Design the front housing of a drone's tilting camera head, which covers a daylight and a thermal camera. Origin: the tilt axis at mid-width; z up.

1. It closes against a flat metal back, 46 mm wide, from z -27.5 to 28.9, lying 12 mm behind the axis. Screws come through the back at x ±19.8, z 25.7 and -24.3, and must hold in this part.
2. On each side a metal cheek runs forward from the back to the axis. It is 23 mm high, ends in a half circle round the axis and is flush with the housing's side at x ±23.
3. Daylight lens: z 15.3, 13.6 mm across, its tip 12.4 mm ahead of the axis. Its window is 13 x 1 mm.
4. Thermal lens: z -9, 12.4 mm across, its tip 22.9 mm ahead. Its window is 15 x 1 mm.
5. The head swings between arms 53 mm apart.
6. Drizzle, dust and sun; keep it light.
7. 1,000 a year.

One lens ends 10.5 mm ahead of the other. A flat face at the longer one would put the daylight window far from its lens, and a 13 mm window would then limit its view to about 25 degrees off the axis. So I give the face a raised band with a step: the band's two faces stand 16 and 26.5 mm ahead of the axis, and each window's back is 1.4 mm from its lens.

Each window is bonded onto a ledge 1 mm wide, which also seals it, and lies 1.2 mm below the surface, out of reach of scratches.

The shape is a deep cup, so I mould it in ASA, which stands sunlight, with 1.4 mm walls. It draws off straight forward, and the sides close in by 1 degree toward the face. The slots for the cheeks are open to the rear and widen that way, so the mould's core forms them without slides and the housing pushes on from the front. A boss in each corner has a 1.8 mm pilot hole, 9 mm deep, for a 2.2 mm tapping screw. Ahead of that hole the corner is solid up to the face, about 4.5 mm thick against the 1.4 mm walls, because the core draws to the rear and cannot reach behind the boss. These corners cool more slowly and will show sink marks outside, which harm only the looks.

Dry, the joint with the metal would not keep out drizzle and dust: the rim only lies on the back, and the slots leave 0.15 mm round the front of each cheek and nearly 0.4 mm at the back. So I seal it. Before the housing is pushed on, its rim and the edges of both slots get a 1 mm bead of neutral-cure silicone sealant, which also goes round each pilot hole, since water can creep in past the screws. The bead's section of 0.8 mm² fills even the widest gap, 0.4 x 1.4 mm or 0.56 mm². What squeezes out is wiped off, so that none reaches the arms. Whoever opens the head later has to cut the sealant and renew it.

The model, in CadQuery:

```python
"""Head front. Origin: the tilt axis at mid-width; the lenses look toward -y, and z is up."""

import math
import cadquery as cq

BARREL_D = 23
MOUTH = 0.5
HEAD_W, HEAD_REAR, HEAD_R, HEAD_WALL = 46, 12, 4.5, 1.4
HEAD_SIDE = [(HEAD_REAR, 28.9), (-5.5, 28.5), (-11.4, 24.6), (-13, 2.5), (-17.6, -4), (-18.6, -27), (HEAD_REAR, -27.5)]
HEAD_TOP, HEAD_LOW = HEAD_SIDE[0][1], HEAD_SIDE[-1][1]
BEZEL_W, DAY_Z, THERMAL_Z, BEZEL_YS, BEZEL_STEP = 19.6, 15.3, -9, (-16, -26.5), (8, -1)
DAY_WINDOW_D = 13
THERMAL_WINDOW_D = 15
WINDOW_T = 1
WINDOW_SUNK = 1.2
HEAD_SCREWS = [(s * 19.8, z) for z in (25.7, -24.3) for s in (1, -1)]
TAPPING_PILOT = 1.8


def slope(degrees):
    return math.tan(math.radians(degrees))


def rod(x, z, d, start, end, draft=0):
    """A pin or hole along y at (x, z), from start to end; d holds at the start, and draft narrows it toward the end."""
    length = abs(end - start)
    foot, way = cq.Vector(x, start, z), cq.Vector(0, end - start, 0)
    if draft:
        solid = cq.Solid.makeCone(d / 2, d / 2 - length * slope(draft), length, foot, way)
    else:
        solid = cq.Solid.makeCylinder(d / 2, length, foot, way)
    return cq.Workplane(obj=solid)


def head_body(wall):
    """The head without its bezel: a stepped side profile with rounded edges, and sides that close in by 1 degree toward the face."""
    rear = HEAD_REAR + 6
    points = [(rear, HEAD_TOP + 6 * slope(1.3)), *HEAD_SIDE[1:-1], (rear, HEAD_LOW - 6 * slope(1.1))]
    side = cq.Workplane("YZ", origin=(-2, 0, 0)).polyline(points).close()
    if wall:
        side = side.offset2D(-wall, "intersection")
    half = (
        side.extrude(HEAD_W / 2 + 2 - wall)
        .edges("|X").filter(lambda e: abs(e.Center().z) < 6).fillet(6)
        .edges("|X").filter(lambda e: abs(e.Center().z) > 20 and e.Center().y < 0).fillet(HEAD_R + 0.5 - wall)
        .faces(">X").edges().filter(lambda e: e.Center().y < rear - 2).fillet(HEAD_R - wall)
        .rotate((HEAD_W / 2, HEAD_REAR, 0), (HEAD_W / 2, HEAD_REAR, 1), -1)
    )
    keep = (
        cq.Workplane("XY")
        .box(HEAD_W, 60, 80, centered=(False, False, True))
        .translate((0, HEAD_REAR + bool(wall) - 60, 0))
    )
    return half.intersect(keep).mirror("YZ", union=True)


def bezel(wall):
    """The raised band round both windows, which stands further out for the thermal lens."""
    (upper, lower), (high, low) = BEZEL_YS, BEZEL_STEP
    width = BEZEL_W + 0.4 - 2 * wall
    band = (
        cq.Workplane("XZ", origin=(0, -8, (DAY_Z - 0.8 + THERMAL_Z) / 2))
        .slot2D(DAY_Z - 0.8 - THERMAL_Z + width, width, 90)
        .extrude(20, taper=1)
    )
    step = [(0, 30), (upper + wall, 30), (upper + wall, high - wall / 2), (lower + wall, low - wall / 2), (lower + wall, -30), (0, -30)]
    side = (
        cq.Workplane("YZ", origin=(-BEZEL_W, 0, 0))
        .polyline(step).close()
        .extrude(2 * BEZEL_W)
        .edges("|X").filter(lambda e: abs(e.Center().z) < 20).fillet(2.5)
    )
    return band.intersect(side)


WINDOWS = [(DAY_Z, BEZEL_YS[0], DAY_WINDOW_D), (THERMAL_Z, BEZEL_YS[1], THERMAL_WINDOW_D)]
WINDOW_SEAT = WINDOW_SUNK + WINDOW_T


def head_skin():
    skin = head_body(0).union(bezel(0))
    for z, y, d in WINDOWS:
        skin = (
            skin.cut(rod(0, z, d + 0.1, y + WINDOW_SEAT, y, draft=-2))
            .cut(rod(0, z, d + 0.1 + 2 * MOUTH, y, y + MOUTH + 0.1, draft=45))
            .cut(rod(0, z, d + 0.1 + 2 * MOUTH, y, y - 3, draft=-2))
        )
    return skin


def head_room():
    """The hollow of the head front, with slots for the cheeks and a boss in each corner."""
    room = head_body(HEAD_WALL).union(bezel(HEAD_WALL))
    for z, y, d in WINDOWS:
        room = room.cut(rod(0, z, BEZEL_W - 1, y + WINDOW_SEAT + 1, y))
        room = room.union(rod(0, z, d - 2, y + WINDOW_SEAT + 2, y + WINDOW_SEAT - 0.5))
    for x, z in HEAD_SCREWS:
        sx, sz = math.copysign(1, x), math.copysign(1, z)
        boss = (
            cq.Workplane("XZ", origin=(x + 2 * sx, HEAD_REAR, z + 2 * sz))
            .placeSketch(cq.Sketch().rect(7.8, 7.8).vertices().fillet(1.9))
            .extrude(32, taper=-0.6)
        )
        room = room.cut(boss)
    for x, z in HEAD_SCREWS:
        room = room.union(rod(x, z, TAPPING_PILOT, HEAD_REAR + 0.5, HEAD_REAR - 9, draft=0.5))
    r = BARREL_D / 2 + 0.15  # silicone sealant fills the gap round the cheeks
    across = cq.Workplane("YZ", origin=(-HEAD_W / 2 - 1, 0, 0))
    cheeks = across.circle(r).extrude(HEAD_W + 2).union(
        cq.Workplane("YZ", origin=(-HEAD_W / 2 - 1, 0, 0))
        .polyline([(0, r), (0, -r), (HEAD_REAR + 1, -r - 0.25), (HEAD_REAR + 1, r + 0.25)]).close()
        .extrude(HEAD_W + 2)
    )
    return room.union(cheeks)


result = head_skin().cut(head_room())
```
